- Takes filtered air from a notch in the top of an aluminium hood to a suction hose.
- Datum: the hood's flat top, at the middle of the notch on the front edge; x to the left, y back, z up.
- The notch is 86 wide, runs 15.5 back, is 7.5 deep, and is open to the front and above.
- M3 threads in the hood at x ±51, y 24.
- A rail of 6 mm diameter crosses at y 5, z 5. Nothing may touch it.
- A steel tower stands on the hood from y 44 back, at x up to 20.5. A motor case begins at y 57.
- A rubber hose elbow for 25 mm pipe comes down at x 22.5, y 25. Its cuff laps the pipe by 10, and the pipe ends at z 28. The hose bore is 21.
- Full blower suction of 15 kPa if the filter clogs.
- 1,200 a year.

The rail decides the shape. Its underside is 2 mm above the hood, so only a thin plate can close the front of the notch: 1.8 mm, which passes under the rail with 0.2 to spare. The raised chamber starts behind the rail, at y 8.5, and clears it by 0.5.

Inside, the chamber opens onto the last 5.2 mm of the notch. That gives 86 x 5.2 = about 447 mm², more than the 346 mm² of a 21 mm hose, so the turn does not throttle the air. The chamber is 12 high, and a 25 mm spigot stands 16 above it for the cuff.

ABS moulding suits a thin chamber with a spigot: one core forms both the room and the bore, without slides. At 15 kPa the roof, 29 across, sees 0.5 x 0.015 x (29/1.8)² = 1.9 MPa. Two ears take the M3 screws.

The model, in CadQuery:

```python
"""Dust duct. Covers the hood's notch, and leads its air to a spigot for the hose.

The brief's datum lies at x 57.5, y -82, z 66 here; the axes point the same way.
"""

import cadquery as cq

HOOD_Z = 66
HOOD_HALF = 82
DUST_X = 57.5
DUST_PORT = (86, 15.5, 7.5)
DUCT_T, DUCT_Y, DUCT_SPIGOT, DUCT_TOP, DUCT_SCREWS = 1.8, (-73.5, -41), (80, -57), 94, [(DUST_X + u, -58) for u in (-51, 51)]
PIPE_D = 25
PIPE_BORE = 21
CUFF = 14


def rect(width, height, radius):
    return cq.Sketch().rect(width, height).vertices().fillet(radius)


def cone(d0, d1, start, end, u, v):
    return cq.Workplane(obj=cq.Solid.makeCone(d0 / 2, d1 / 2, end - start, cq.Vector(u, v, start), cq.Vector(0, 0, 1)))


def duct_room(inset):
    half, (front, back), top = DUST_PORT[0] / 2 + DUCT_T, DUCT_Y, DUCT_TOP - CUFF - 2 - inset
    lower, upper = (rect(2 * (half - d), back - front - 2 * d, 4 - d) for d in (inset, inset + 0.15))
    return (
        cq.Workplane("XY", origin=(DUST_X, (front + back) / 2, HOOD_Z))
        .placeSketch(lower, upper.moved(cq.Location(cq.Vector(0, 0, top - HOOD_Z))))
        .loft(ruled=True)
    )


roof = DUCT_TOP - CUFF - 2
front, back = -HOOD_HALF, DUCT_Y[1] + 1

flange = (
    cq.Workplane("XY", origin=(DUST_X, (front + back) / 2, HOOD_Z))
    .rect(2 * 46, back - front)
    .extrude(DUCT_T)
    .edges("|Z")
    .fillet(2)
)
ears = (
    cq.Workplane("XY", origin=(DUST_X, DUCT_SCREWS[0][1], HOOD_Z))
    .slot2D(DUCT_SCREWS[1][0] - DUCT_SCREWS[0][0] + 2 * 5, 2 * 5)
    .extrude(DUCT_T)
)
screw_holes = cq.Workplane("XY", origin=(0, 0, HOOD_Z)).pushPoints(DUCT_SCREWS).circle(3.4 / 2).extrude(DUCT_T)

duct = (
    flange.union(ears)
    .union(duct_room(0))
    .union(cone(PIPE_D + 0.3, PIPE_D, roof, DUCT_TOP, *DUCT_SPIGOT))
    .cut(duct_room(DUCT_T).faces(">Z").edges().fillet(1))
    .cut(cone(PIPE_BORE + 0.4, PIPE_BORE, roof - DUCT_T - 1, DUCT_TOP, *DUCT_SPIGOT))
    .cut(screw_holes)
)

result = duct
```
